On a robot's base, 34 mm below the axis of a ball screw, stands the part that takes the screw's thrust of 600 N through two bearings of 12 x 28 x 8 mm, put in from the motor's side and closed by a 46 mm ring with four M3 screws on a 37 mm circle. On the other side a 16 mm rubber buffer with an M4 stud sits level with the axis and 30 mm beside it, and takes about 1 kN when the slide overruns; seen from the axis, the base has holes for M6 screws from below at 21 mm toward the buffer and 19 mm away from it, and 6 mm dowels standing 6.5 mm out at 9 and 7 mm, all 10 mm ahead of the motor-side face. A rail begins 21 mm ahead of that face, and 150 supports are needed a year.

The rail leaves 21 mm, so the support is a 20 mm thick upright plate of 6061. Of that, 16 mm hold the two bearings in a 28 mm bore and 4 mm remain as a shoulder round a 23 mm throat.

The outline follows the neighbours. It reaches 25 mm above the axis and 26 mm to the free side, past the 46 mm ring. On the other side it runs out to 39 mm, to back the whole buffer.

The buffer's blow is the worst case for the foot: 1 kN × 34 mm tips the plate over its edge, 10 mm from the screws, and pulls each M6 with 1.7 kN. That is well under an M6 screw's preload. The threads are 14 mm deep.

Milling suits the volume. The bearing seat is bored, the foot is drilled with the plate standing on end, and the dowels set the axis sideways. Anodising finishes it.

The part in FreeCAD (millimetres):

```python
"""Screw support, drawn lying on its motor-side face.

The origin is where the screw's axis meets that face. Z runs ahead along the axis, Y up from the base, X toward the buffer.
"""

import math
import FreeCAD as App
import Part
from FreeCAD import Vector

OVERRUN = 3
MOUNT_T = 18
BASE_T = 20
DECK = MOUNT_T + BASE_T
FIXED_BEARING = (12, 28, 8)
SCREW_Y = -48
SCREW_Z = 72
SLIDER_X = -309
BUFFER_AT = (-18, 72)
BUFFER_L = 22
SUPPORT_T, SUPPORT_Y, SUPPORT_TOP, SUPPORT_THROAT = 20, (-74, -9), 97, 23
SUPPORT_X = SLIDER_X - OVERRUN - BUFFER_L - SUPPORT_T
SUPPORT_SCREWS = [(SUPPORT_X + SUPPORT_T / 2, y) for y in (-67, -27)]
SUPPORT_DOWELS = [(SUPPORT_X + SUPPORT_T / 2, y) for y in (-55, -39)]
SCREW_RETAINER_PCD = 37
LEAD_IN = 0.5
PITCH = {2: 0.4, 2.5: 0.45, 3: 0.5, 4: 0.7, 5: 0.8, 6: 1, 8: 1.25, 10: 1.5}
DOWEL_FIT = 0.02  # under size where a dowel is pressed, over size where it slips
DOWEL_OUT = 7
UP = Vector(0, 0, 1)
DOWN = Vector(0, 0, -1)
NEAR = Vector(0, -1, 0)


def tapped(size, depth, out, points):
    return "tap", size, depth, out, points


def reamed(d, depth, out, points):
    return "ream", d, depth, out, points


def pilot(kind, d, depth):
    """Diameter and depth of the drill that opens these holes for the tap or reamer."""
    if kind == "tap":
        drill = d - PITCH[d]
        return round(drill, 2 if drill < 3 else 1), depth + 2 * PITCH[d]
    return round(d - 0.2, 1), depth + 1


def cut_holes(piece, table):
    """Cuts a table of holes into the piece."""
    tools = []
    for kind, size, depth, out, points in table:
        d, drilled = pilot(kind, size, depth)
        tip = d / 2 / math.tan(math.radians(59))
        for point in points:
            tools += [
                Part.makeCylinder(size / 2, depth + 1, point + out, -out),
                Part.makeCylinder(d / 2, drilled, point, -out),
                Part.makeCone(d / 2, 0, tip, point - out * drilled, -out),
            ]
    return piece.cut(tools)


def polar(r, angle):
    return r * math.cos(math.radians(angle)), r * math.sin(math.radians(angle))


def ring_of(pcd, count, start=0):
    return [polar(pcd / 2, start + 360 * k / count) for k in range(count)]


def level(points, z):
    return [Vector(x, y, z) for x, y in points]


def feet(points, x, y, z):
    """Points on the base, from the robot's x and y into the own axes of an upright piece whose origin lies at the robot's (x, y, z)."""
    return [Vector(py - y, DECK - z, px - x) for px, py in points]


def bore(piece, d, z, depth):
    """Cuts a seat on the Z axis upward from the face at z, with its lead-in."""
    r = d / 2
    seat = Part.makeCylinder(r, depth, Vector(0, 0, z))
    lead_in = Part.makeCone(r + LEAD_IN, r, LEAD_IN, Vector(0, 0, z))
    return piece.cut([seat, lead_in])


SCREW_RETAINER_SCREWS = ring_of(SCREW_RETAINER_PCD, 4, 45)
SUPPORT_HOLES = [
    tapped(3, 8, DOWN, level(SCREW_RETAINER_SCREWS, 0)),
    tapped(4, 10, UP, [Vector(BUFFER_AT[0] - SCREW_Y, BUFFER_AT[1] - SCREW_Z, SUPPORT_T)]),
    tapped(6, 14, NEAR, feet(SUPPORT_SCREWS, SUPPORT_X, SCREW_Y, SCREW_Z)),
    reamed(6 + DOWEL_FIT, DOWEL_OUT, NEAR, feet(SUPPORT_DOWELS, SUPPORT_X, SCREW_Y, SCREW_Z)),
]

support = Part.makeBox(
    SUPPORT_Y[1] - SUPPORT_Y[0],
    SUPPORT_TOP - DECK,
    SUPPORT_T,
    Vector(SUPPORT_Y[0] - SCREW_Y, DECK - SCREW_Z, 0),
)
top_corners = [
    e for e in support.Edges
    if abs(e.CenterOfMass.y - (SUPPORT_TOP - SCREW_Z)) < 0.01
    and abs(e.CenterOfMass.z - SUPPORT_T / 2) < 0.01
]
support = support.makeFillet(5, top_corners)
support = support.cut(Part.makeCylinder(SUPPORT_THROAT / 2, SUPPORT_T + 2, Vector(0, 0, -1)))
support = bore(support, FIXED_BEARING[1], 0, 2 * FIXED_BEARING[2])  # 28 H7, two 7001
support = cut_holes(support, SUPPORT_HOLES)

result = support.removeSplitter()
Part.show(result)
```
